Twelve fusion splices lie in this part, in sleeves 2.4 to 3 mm thick and 40 to 60 long, with their spare fibre at no less than 30 radius. Two are stacked on a drawer's floor under a 1.5 lid, whose plate must stay below an axis 16.5 up. From the tray's centre, M3 threads lie 26 to either side, fibre rings start at 105, and cable clamps start 63 behind. Tubes arrive at the corners. Hinge clips 7 wide, 52.5 either side and 52 behind, take square 3.5 pins level with the rim; the lower tray is fixed in them, the upper turns, and pins snap in with 10 N. The lid's catch, 14 wide, hooks a barb 5 wide into the lower tray's front wall, 50 ahead, under an edge 4.3 up. 6,000 are needed a year.

One ABS moulding serves as upper and lower tray, so one mould covers all 6,000. It is 163 x 100 and 7 high; two with the lid come to 15.5. The long walls are 97 apart inside, so loops can have a radius of up to 48. Six tabs keep them down, and tubes enter by four corner mouths and are tied to bridges.

Each of two combs holds six sleeves. A pair of leaves, 15 long and 1 thick, presses each sleeve against the next tooth across a gap of 2.1. A 3 mm sleeve pushes back their tips by 0.9. From 0.73 on they lie flat against it, so that it bears on them 8.2 from the root and bends them there by 0.4: a strain of 1.5 x 1 x 0.4 / 8.2² = 0.9 %. ABS yields at about 2 %, so the sleeve is held without being crushed. Beads on the tips stop it from rising.

The hinge pins stand on lugs with gussets down the wall, to bear the snap. Windows under tabs and round leaves let the mould open without slides.

The part in CadQuery (millimetres):

```python
"""Splice tray."""

import math

import cadquery as cq

SIDES = (-1, 1)
M3_CLEAR = 3.4
DRAFT = 1
SHUT_OFF = 3
ROOT_R = 0.8
TRAY_L = 163
TRAY_W = 100
TRAY_H = 7
WALL = 1.5
WING_X, WING_Y, WING_ROOT = 77, 45.5, (72.5, 29)
BULGE_X, BULGE_R = (41, 57), 30
MOUTH_Y, MOUTH_W = 37.25, 11  # tube entries at the corners
BRIDGE_X, BRIDGE_W, BRIDGE_RISE, TIE_W, TIE_RAMP = 70, 3.5, 1.3, 3.5, (3.2, 5.6, 0.4)  # to tie the tubes down
KEEPER_W, KEEPER_L, KEEPER_X = 10, 9, 28  # tabs over the fibre loops
KEEPER_ROOT, KEEPER_ROOM = 0.3, 1  # left at the wall, and round the tab in its window
TRAY_SCREW_X = 26
SLEEVES, SLEEVE_PITCH, COMB_Y, TOOTH = 6, 5.2, 20, (8, 2, 4)
LEAF_L, LEAF_T, LEAF_H, LEAF_TOP, LEAF_GAP, BEAD_R = 15, 1, 4.3, 4.8, 2.1, 0.85
HINGE_X, HINGE_Y, HINGE_PLAY = 52.5, 52, 0.25
PIN_AF, PIN_D, PIN_L = 3.5, 4, 3.6
LUG_T = 2.5
LUG_R = 2.5
LUG_L, GUSSET_ANGLE = HINGE_Y - WING_Y + WALL / 2, 45  # gussets under the trays' lugs
CLIP_W = 7
CATCH_GAP = 0.2
BARB_Z = 10.5
BARB_RISE = 0.9
CATCH_SEAT = (8, 2 * TRAY_H - BARB_Z + BARB_RISE - CATCH_GAP / 2)


def tapered(w, d, h, angle=SHUT_OFF):
    """Block on a base of w x d that narrows toward h."""
    return cq.Workplane("XY").rect(w, d).extrude(h, taper=angle)


def drafted(outline, depth, angle):
    """Body that hangs from an outline and narrows downward."""
    foot = outline.offset2D(-depth * math.tan(math.radians(angle)), "intersection")[0]
    foot = foot.moved(cq.Location((0, 0, -depth)))
    return cq.Workplane(obj=cq.Solid.makeLoft([outline, foot], True))


def copies(body, places):
    """The body at each of the places."""
    return cq.Workplane("XY").newObject([body.val().moved(place) for place in places])


def corners(x, y, z=0):
    """Four places, symmetric about the middle."""
    return [cq.Location((i * x, j * y, z)) for i in SIDES for j in SIDES]


def tray_plan():
    """Outline of tray and lid: round ends, four corner wings, long sides that bulge."""
    right = [WING_ROOT, (WING_X, WING_ROOT[1]), (WING_X, WING_Y), (BULGE_X[1], WING_Y), (BULGE_X[0], TRAY_W / 2)]
    upper = right + [(-x, y) for x, y in reversed(right)]
    lower = [(-x, -y) for x, y in upper]
    plan = (
        cq.Workplane("XY", origin=(0, 0, TRAY_H))
        .polyline(upper)
        .threePointArc((-TRAY_L / 2, 0), lower[0])
        .polyline(lower[1:], includeCurrent=True)
        .threePointArc((TRAY_L / 2, 0), upper[0])
        .close()
        .val()
    )
    return plan.fillet2D(BULGE_R, [v for v in plan.Vertices() if round(abs(v.X)) in BULGE_X])


def tray_room():
    """The hollow of a tray, with the four mouths for the tubes."""
    depth = TRAY_H - WALL
    room = drafted(tray_plan().offset2D(-WALL, "intersection")[0], depth, DRAFT)
    room = room.faces("<Z").edges().fillet(ROOT_R)
    mouth = tapered(6 * WALL, MOUTH_W, depth).mirror("XY")
    return room.union(copies(mouth, corners(WING_X, MOUTH_Y, TRAY_H)))


KEEPERS = [
    cq.Location((x, s * (TRAY_W / 2 - WALL), 0), (0, 0, 1), 90 - 90 * s) for x in (-KEEPER_X, KEEPER_X) for s in SIDES
] + [cq.Location((s * (TRAY_L / 2 - WALL - KEEPER_ROOT), 0, 0), (0, 0, 1), -90 * s) for s in SIDES]
BRIDGES = corners(BRIDGE_X, MOUTH_Y)


def tray_windows():
    """Openings under the keepers, and the seat of the lid's catch."""
    deep = KEEPER_L + KEEPER_ROOM
    window = tapered(KEEPER_W + 2 * KEEPER_ROOM, deep, TRAY_H - WALL).translate((0, -KEEPER_ROOT - deep / 2, 0))
    seat = tapered(CATCH_SEAT[0], 4 * WALL, CATCH_SEAT[1]).translate((0, -TRAY_W / 2, 0))
    return copies(window, KEEPERS).add(seat)


def comb_windows():
    """Openings in the floor, in which the combs' leaves spring."""
    length = LEAF_L + 1.5 * KEEPER_ROOM
    window = tapered(length, (SLEEVES + 0.5) * SLEEVE_PITCH, LEAF_TOP)
    return copies(window, corners((TOOTH[0] + length) / 2, COMB_Y))


def tie_slot():
    """Way for a tie under a bridge, with a ramp at each end."""
    foot, mouth, land = TIE_RAMP
    return (
        cq.Workplane("YZ")
        .polyline([(-foot, 0), (foot, 0), (foot, land), (mouth, WALL), (-mouth, WALL), (-foot, land)])
        .close()
        .extrude(TIE_W / 2, both=True)
    )


def leaves():
    """The two leaves of one tooth; the beads on their tips keep the sleeve down."""
    root = (TOOTH[0] / 2, (TOOTH[1] - LEAF_T) / 2)
    tip = (TOOTH[0] / 2 + LEAF_L, SLEEVE_PITCH - LEAF_GAP - (TOOTH[1] + LEAF_T) / 2)
    middle = (0, root[1] - 0.1)
    right = [(x, y - LEAF_T / 2) for x, y in (middle, root, tip)] + [(x, y + LEAF_T / 2) for x, y in (tip, root, middle)]
    points = right + [(-x, y) for x, y in right[-2:0:-1]]
    outline = cq.Wire.makePolygon([cq.Vector(x, y, LEAF_TOP) for x, y in points], close=True)
    beads = (
        cq.Workplane("XY", origin=(0, tip[1] - 0.1, LEAF_TOP))
        .pushPoints([(s * (tip[0] - 1.5 * BEAD_R), 0) for s in SIDES])
        .sphere(BEAD_R)
    )
    return drafted(outline, LEAF_H, DRAFT / 2).union(beads)


def hinge_pin():
    """Square with rounded corners, along +x."""
    return (
        cq.Workplane("YZ")
        .circle(PIN_D / 2)
        .extrude(PIN_L)
        .intersect(cq.Workplane("YZ").rect(PIN_AF, PIN_AF).extrude(PIN_L))
    )


def lug_gusset():
    """Hangs under a lug and ties it to the whole height of the wall; its slope clears the lug of the tray below."""
    drop = TRAY_H - LUG_R
    side = (
        cq.Workplane("YZ")
        .polyline([(0, 0), (-LUG_L, 0), (-LUG_L, -drop), (-drop * math.tan(math.radians(GUSSET_ANGLE)), -drop)])
        .close()
        .extrude(LUG_T, both=True)
    )
    return tapered(LUG_T, 2 * LUG_L, drop, DRAFT / 2).mirror("XY").intersect(side)


tray = drafted(tray_plan(), TRAY_H, DRAFT)

# hinge pins, which point inward from their lugs
hinge = (
    cq.Workplane("YZ")
    .moveTo(-LUG_L, -LUG_R)
    .lineTo(0, -LUG_R)
    .threePointArc((LUG_R, 0), (-LUG_R, 0))
    .lineTo(-LUG_L, 0)
    .close()
    .extrude(LUG_T)
    .union(hinge_pin().mirror("YZ"))
    .union(lug_gusset().translate((LUG_T / 2, 0, -LUG_R)))
    .translate((HINGE_X + CLIP_W / 2 + HINGE_PLAY, HINGE_Y, TRAY_H))
)
tray = tray.union(hinge).union(hinge.mirror("YZ"))
tray = tray.cut(tray_room())

keeper = tapered(KEEPER_W, KEEPER_L + KEEPER_ROOM, TRAY_H, DRAFT).translate((0, (KEEPER_ROOM - KEEPER_L) / 2, 0))
tray = tray.union(copies(keeper, KEEPERS))

teeth = [
    cq.Location((0, s * COMB_Y + (i - SLEEVES / 2) * SLEEVE_PITCH, WALL)) for s in SIDES for i in range(SLEEVES + 1)
]
tray = tray.union(copies(tapered(TOOTH[0] + 1, *TOOTH[1:], DRAFT / 2), teeth))
tray = tray.cut(tray_windows()).cut(comb_windows())

sprung = [cq.Location((0, s * COMB_Y + (i - SLEEVES / 2) * SLEEVE_PITCH, 0)) for s in SIDES for i in range(SLEEVES)]
tray = tray.union(copies(leaves(), sprung))

tray = tray.cut(
    cq.Workplane("XY").pushPoints([(s * TRAY_SCREW_X, 0) for s in SIDES]).circle(M3_CLEAR / 2).extrude(TRAY_H)
)

tray = tray.cut(copies(tie_slot(), BRIDGES))
bridge = cq.Workplane("XY", origin=(0, 0, BRIDGE_RISE)).box(
    TIE_W + 2 * WALL, BRIDGE_W, WALL, centered=(True, True, False)
)
tray = tray.union(copies(bridge, BRIDGES))

result = tray
```
